- Closes the end of a robot's wrist housing over its circuit board.
- Datum: where the housing's end plane crosses its axis, z outward, x toward the housing's side neck. The plane tilts by 6°, high toward +x.
- Housing: 79 mm outside, with a 74.4 mm bore reaching down to z = -8.
- A foam gasket between those diameters is 3 mm thick, to be pressed to 2.1 mm.
- Three pillars with M3 threads end at z = 20.2, on a 21.5 mm radius, at 60, 180 and 300° from x.
- The screws into them are self-sealing M3 x 6 button heads, which keep water out of their holes.
- Wires and plugs rise to z = 18.
- The wrist swings about a line along x at z = -45. Nothing may stand more than 80 mm from that line.
- Trainees knock and lean on it. IP54, opened with hand tools.
- 450 a year.

Knocks and a closed, rounded shape suit a moulded shell, and 450 a year carry a simple mould. The cap is black PC-ABS, parted at its slanted rim so that no slide is needed. Draft is 2° outside and 1° inside.

The swing settles the outer edge. With a roof 26 mm above the datum in the middle and 25 mm at its edge, a square corner would pass 79.8 mm from the line, only 0.2 mm inside the limit. An edge radius of 8 mm brings that to about 77.5 mm, and is kinder to a hand.

The roof is 2.5 mm thick and the side about 3.5 mm. A lip 1.5 mm wide reaches 3 mm below the housing's end plane with 0.2 mm of play, so a sideways push goes into the housing and not into the screws.

Three bosses stand on the pillars, which fixes the gasket's height at 2.1 mm. The screw heads sink into 6.4 mm wells with 2 mm floors. The gate is trimmed on a 3 mm flat, on the neck side.

The part in CadQuery (millimetres):

```python
"""Small cap. The brief's datum lies at z = 104 here; the axes point the same way."""

import math
import cadquery as cq

SHEET = 1.52
THICK_SHEET = 3.04
BOARD = 1.6
FOAM_FITTED = 2.1
CLEAR = {2: 2.4, 2.5: 2.9, 3: 3.4, 4: 4.5, 5: 5.5}
CAP_SLANT, CAP_WALL, CAP_DRAFT, CAP_CROWN, CAP_FLAT = 6, 2.5, 2, 1, 10
LIP_H, LIP_W, LIP_PLAY, LIP_DRAFT = 3, 1.5, 0.2, 0.5  # the cap's lip, which leads a push into the housing
CAP_WELL, CAP_FLOOR, CAP_ROOT = 6.4, 2, 0.8  # screw wells
GATE_PAD, GATE_PAD_UNDER = 3, 0.5  # the small flat that the cap's gate is trimmed on, and how far it lies inside the housing's end
PILLAR_ANGLES = (60, 180, 300)
PILLAR_LOW = 18
PILLAR_SHORT = 8


class Small:
    """The three wrist joints, in the same frame."""
    r, length, top, cap_edge = 39.5, 104, 129, 8
    # the inside of the housing
    room = 72
    # gear plate, sleeve, motor and shaft
    back = (63, 70.5)
    # brake, encoders and board
    brake_ear, pillar_r, cap_pillar = 1.5, 21.5, 12
    # heights that follow from the sizes above
    lip_seat = room / 2 + 1.2
    encoder_z = back[1] + brake_ear + PILLAR_LOW
    encoder_top = encoder_z + THICK_SHEET
    board_z = encoder_top + PILLAR_SHORT
    guard_z = board_z + BOARD + PILLAR_SHORT
    cap_seat = guard_z + SHEET + cap_pillar


def polar(r, angle):
    return r * math.cos(math.radians(angle)), r * math.sin(math.radians(angle))


def above_slant(s, offset):
    """All that lies above the cap's slanted face, moved along its normal by the offset."""
    c, n = math.cos(math.radians(CAP_SLANT)), math.sin(math.radians(CAP_SLANT))
    face = cq.Plane(origin=(0, 0, s.length), xDir=(c, 0, n), normal=(-n, 0, c))
    return cq.Workplane(face).workplane(offset=offset).box(4 * s.r, 4 * s.r, 2 * s.r, centered=(True, True, False))


def gate_pad(s):
    """The foot of the gate's flat on the cap's rim, on the side toward the neck."""
    x, slant = s.r - GATE_PAD_UNDER, math.radians(CAP_SLANT)
    return x, 0, s.length + FOAM_FITTED / math.cos(slant) + x * math.tan(slant)


def cap_dome(s, r, draft, wall=0):
    """The cap's outside, or with a wall its inside, run on below the slanted rim."""
    side = lambda z: r - (z - s.length) * math.tan(math.radians(draft))
    low, high = s.length - 12, s.top - wall
    outline = (
        cq.Workplane("XY")
        .moveTo(0, high + CAP_CROWN)
        .lineTo(CAP_FLAT, high + CAP_CROWN)
        .tangentArcPoint((side(high), high), relative=False)
        .lineTo(side(low), low)
        .lineTo(0, low)
        .close()
        .val()
    )
    profile = (
        cq.Sketch()
        .face(outline)
        .vertices(cq.selectors.NearestToPointSelector((side(high), high, 0)))
        .fillet(s.cap_edge - wall)
    )
    return cq.Workplane("YZ").placeSketch(profile).revolve(360, (0, 0), (0, 1))


def pillar_places(s, z):
    return cq.Workplane("XY", origin=(0, 0, z)).pushPoints([polar(s.pillar_r, a) for a in PILLAR_ANGLES])


def cap_room(s):
    """The cap's inside, with the three bosses that stand on the pillars."""
    boss = cq.Solid.makeCone(CAP_WELL / 2 + 1.6, CAP_WELL / 2 + 2, 10)
    bosses = pillar_places(s, s.cap_seat).eachpoint(lambda loc: boss.moved(loc), True)
    return (
        cap_dome(s, s.lip_seat - LIP_PLAY - LIP_W, CAP_DRAFT / 2, CAP_WALL)
        .cut(bosses)
        .edges("%BSPLINE")
        .fillet(CAP_ROOT)
    )


def cap_outside(s):
    pad = (
        cq.Workplane("XY")
        .box(CAP_WALL, GATE_PAD, 2 * GATE_PAD)
        .translate((-CAP_WALL / 2, 0, 0))
        .translate(gate_pad(s))
    )
    lip, taper = s.lip_seat - LIP_PLAY, 11 * math.tan(math.radians(LIP_DRAFT))
    lip_cone = cq.Solid.makeCone(lip - taper, lip + taper, 22, cq.Vector(0, 0, s.length - 11))
    well = cq.Solid.makeCone(CAP_WELL / 2, CAP_WELL / 2 + 0.3, 10)
    wells = pillar_places(s, s.cap_seat + CAP_FLOOR).eachpoint(lambda loc: well.moved(loc), True)
    holes = pillar_places(s, s.cap_seat).circle(CLEAR[3] / 2).extrude(CAP_FLOOR)
    return (
        cap_dome(s, s.r - 0.3, CAP_DRAFT)
        .union(pad)
        .intersect(above_slant(s, FOAM_FITTED))
        .union(cq.Workplane(obj=lip_cone))
        .intersect(above_slant(s, -LIP_H))
        .cut(wells)
        .cut(holes)
    )


s = Small

result = cap_outside(s).cut(cap_room(s))
```
